Closes the underside of a plated ABS hand shower and lets its nozzles through. Distances run forward from the shell's rear face; heights are from the shell's rim.
- Shell outline: 26 mm wide at the rear, 33 mm at 217 mm, then a round nose. Rim 2 mm wide.
- A ledge inside the rim is 2.5 mm up. A middle spine, 1.4 mm wide, ends 1 mm up and runs from 39 to 222 mm.
- The first 28 mm lie under a brass inlet, whose 21 mm collar stands against the rear face. The shell's ABS covers the inlet's underside down to the rim's level, and the hollow starts at 30 mm.
- A silicone mat, 2 mm thick, seals against the ledge. Its 36 nozzles, 3 mm across, stand at 139 to 219 mm, every 10 mm, 3.5 and 8.5 mm either side of the middle.
- 6 bar with every jet blocked; water up to 70 °C.
- Permanent, watertight, chrome look. 5,000 a year.

Moulded ABS matches the shell, so the two can be ultrasonically welded; the joint faces are masked from the plating. Ridges 0.3 mm high under rim, spine and inlet melt first and close the seam.

The plate is 2 mm thick at the rim. A raised step inside makes it 3 mm, locates it in the shell and meets the spine. The step also leaves 1.5 mm under the ledge, which squeezes the 2 mm mat by 25%.

Welding to the spine and to a rim 3 mm wide leaves a span of 12.8 mm. At 6 bar the edge moment is 0.6 x 12.8² / 12 = 8.2 N·mm per mm. That gives 6 x 8.2 / 2² = 12 MPa where the plate thins to 2 mm. The direct pull, 0.6 x 12.8 / 2 = 3.8 N per mm, acts 1.5 mm from the middle of the 3 mm weld, so the weld's inner edge takes 6 x (8.2 + 3.8 x 1.5) / 3² + 3.8 / 3 = about 10.5 MPa. Without the spine the span would double and the stress rise fourfold, past what ABS bears. Hot water weakens ABS, so this needs a hot pressure test. At 70 °C it yields at only about 25 MPa, twice what the plate takes. A 2 mm rim and a 1.5 mm plate would have no margin: the plate would take 25 MPa and the weld 22.5 MPa.

The shell's designer is therefore asked for a rim 3 mm wide round the hollow instead of 2 mm, with the ledge 1 mm further in and the walls above it 1 mm thicker, so that the ledge stays as wide. The hollow then starts at 31 mm. The mat's designer is asked to draw its edge in by 1 mm and to make its nozzles 0.5 mm longer. The plate is drawn to suit both.

The rear edge stops 0.2 mm short to clear the brass collar.

The part in FreeCAD (millimetres):

```python
"""Spray plate. Energy directors run under the shell's rim, spine and inlet; welding melts them and closes the seam.

The origin is on the inlet's axis in the shell's rear face: forward is -X, and the shell's rim is at z = -9.5.
"""

import FreeCAD as App
import Part
from FreeCAD import Vector

STICK_L, STICK_REAR, STICK_NOSE, STICK_SEAM, PLATE_T = 217, (13, 11.5, 12), (16.5, 7, 10), -9.5, 2
REBATE = 3  # width of the shell's rim and of the weld
STEP_H = 1
INLET_L = 28
SPINE = (-40, -STICK_L - 4)
DIRECTOR_H = 0.3
DIRECTOR_W = 0.9
NOZZLE_D = 3
NOZZLE_PITCH = 10
NOZZLE_COUNT = 9
NOZZLE_ROWS = (-8.5, -3.5, 3.5, 8.5)
NOZZLES = [(-STICK_L - 2 + i * NOZZLE_PITCH, y) for i in range(NOZZLE_COUNT) for y in NOZZLE_ROWS]


def outline(inset, z):
    """The hand shower's outline at a height; drawn in by inset, it ends ahead of the inlet."""
    end = -inset - INLET_L if inset else -0.2  # clear of the inlet's collar
    rear, nose = STICK_REAR[0] - inset - end / STICK_L * (STICK_NOSE[0] - STICK_REAR[0]), STICK_NOSE[0] - inset
    a, b = Vector(-STICK_L, -nose, z), Vector(end, -rear, z)
    c, d = Vector(end, rear, z), Vector(-STICK_L, nose, z)
    return Part.Wire([
        Part.LineSegment(a, b).toShape(),
        Part.LineSegment(b, c).toShape(),
        Part.LineSegment(c, d).toShape(),
        Part.Arc(d, Vector(-STICK_L - nose, 0, z), a).toShape(),
    ])


def slot(ends, width, z):
    """A round-ended outline along the hand shower's middle."""
    front, back = ends
    r = width / 2
    a, b = Vector(back, -r, z), Vector(front, -r, z)
    c, d = Vector(front, r, z), Vector(back, r, z)
    return Part.Wire([
        Part.LineSegment(a, b).toShape(),
        Part.Arc(b, Vector(front + r, 0, z), c).toShape(),
        Part.LineSegment(c, d).toShape(),
        Part.Arc(d, Vector(back - r, 0, z), a).toShape(),
    ])


def ridge(ends, width, z, height):
    """A strip along the hand shower's middle, from z upward, with flanks at 45 degrees."""
    return Part.makeLoft([slot(ends, width, z), slot(ends, width - 2 * height, z + height)], True, True)


inset, tip, step = (REBATE - DIRECTOR_W) / 2, STICK_SEAM + DIRECTOR_H, STICK_SEAM + STEP_H

bottom = STICK_SEAM - PLATE_T
plate = Part.Face(outline(0, bottom)).extrude(Vector(0, 0, PLATE_T))
plate = plate.makeFillet(0.8, [e for e in plate.Edges if e.BoundBox.ZMax < bottom + 0.01])

# The rim's director slopes at 45 degrees on both flanks
outer = Part.makeLoft([outline(inset, STICK_SEAM), outline(inset + DIRECTOR_H, tip)], True, True)
inner = Part.makeLoft(
    [
        outline(inset + DIRECTOR_W, STICK_SEAM),
        outline(inset + DIRECTOR_W - DIRECTOR_H, tip),
    ],
    True,
    True,
)
director = outer.cut(inner)

part = plate.fuse(director).fuse(Part.Face(outline(REBATE + 0.1, STICK_SEAM)).extrude(Vector(0, 0, STEP_H)))
for ends, z in ((SPINE, step), ((-2, 2 - INLET_L), STICK_SEAM)):
    part = part.fuse(ridge(ends, DIRECTOR_W, z, DIRECTOR_H))

nozzles = [Part.makeCylinder(NOZZLE_D / 2, 30, Vector(x, y, -30)) for x, y in NOZZLES]
result = part.cut(nozzles).removeSplitter()
Part.show(result)
```
